When a contactor pole opens at 32 A and 400 V, an arc burns between two 6 mm tips; this part surrounds that break, draws the arc outward and cools it. Distances run from the pole's centre and from the front face of the fixed contact strip. The tips sit 9 mm out; the fixed one's face is at 1.2 mm, and the moving one's goes from there to 5 mm. The moving bridge is 6.4 mm wide and ends 12.5 mm out; its ears make it 7.8 mm wide up to 6.6 mm out and taper off by 7.6 mm. The plastic chamber is 12.4 mm wide at mid-depth, with half a degree of draft, and its end wall lies 15.1 mm out. Ledges on both side walls face that wall from 6.5 mm out, and a stop stands at 11.5 mm. Gas must escape through a 4.6 mm wide vent in the end wall, open up to 9.5 mm. The part is pushed in from behind and has to stay put; 3,000,000 are needed a year.

Steel, being magnetic, pulls the arc toward itself, and it soaks up heat, so the shield is a U of 0.8 mm DC01 bent round the break and open toward the pole's centre. It is stamped and bent in a progressive die and zinc plated against rust.

At 12.4 mm wide it fills the chamber and keeps about 2 mm from the sides of the moving bridge, and 1.5 mm from its ears. It is 8.6 mm long, from the ledges to the end wall, and 9 mm high, so against its stop it begins 2.5 mm in front of the fixed strip.

A 4.5 mm hole in the middle of the back lies over the vent and lets the gas out; in the die it also serves as the pilot hole. Each leg's free edge carries one barb, 0.3 mm high, which bites into the ledge and wedges the shield against the end wall. No fastener is needed.

The part in CadQuery (millimetres):

```python
"""Arc shield.

y counts from the pole's centre toward the end wall, z from the shield's rear edge, 2.5 mm in front of the fixed strip, toward the front.
SHIELD_Z counts from the contactor's mounting face; only the height is taken from it.
"""

import cadquery as cq

TOOTH_L = 1
BOTH = (1, -1)
SHIELD_W, SHIELD_T, SHIELD_Y, SHIELD_Z, SHIELD_TOOTH, VENT_D = 12.4, 0.8, (6.5, 15.1), (70, 79), 0.3, 4.5


def tooth(x, y, height):
    """Corners of a barb on the edge x of a stamping that is pushed in toward the sketch's -y, which is the part's +z."""
    return [(x, y - TOOTH_L), (x + height, y), (x, y + height / 2)]


middle = (SHIELD_Z[1] - SHIELD_Z[0]) / 2
depth = SHIELD_Y[1] - SHIELD_Y[0]

inside = (
    cq.Workplane("XY", origin=(0, SHIELD_Y[0], 0))
    .box(SHIELD_W - 2 * SHIELD_T, depth - SHIELD_T, 2 * middle, centered=(True, False, False))
    .edges("|Z and >Y")
    .fillet(SHIELD_T)
)
shield = (
    cq.Workplane("XY", origin=(0, SHIELD_Y[0], 0))
    .box(SHIELD_W, depth, 2 * middle, centered=(True, False, False))
    .edges("|Z and >Y")
    .fillet(2 * SHIELD_T)
    .cut(inside)
)

for s in BOTH:
    side = cq.Plane(origin=(s * (SHIELD_W - SHIELD_T) / 2, 0, 0), xDir=(0, -1, 0), normal=(1, 0, 0))
    barb = (
        cq.Workplane(side)
        .polyline(tooth(-SHIELD_Y[0], -middle, SHIELD_TOOTH))
        .close()
        .extrude(SHIELD_T / 2, both=True)
    )
    shield = shield.union(barb)

vent = (
    cq.Workplane("XZ", origin=(0, SHIELD_Y[1], middle))
    .circle(VENT_D / 2)
    .extrude(2 * SHIELD_T, both=True)
)

result = shield.cut(vent)
```
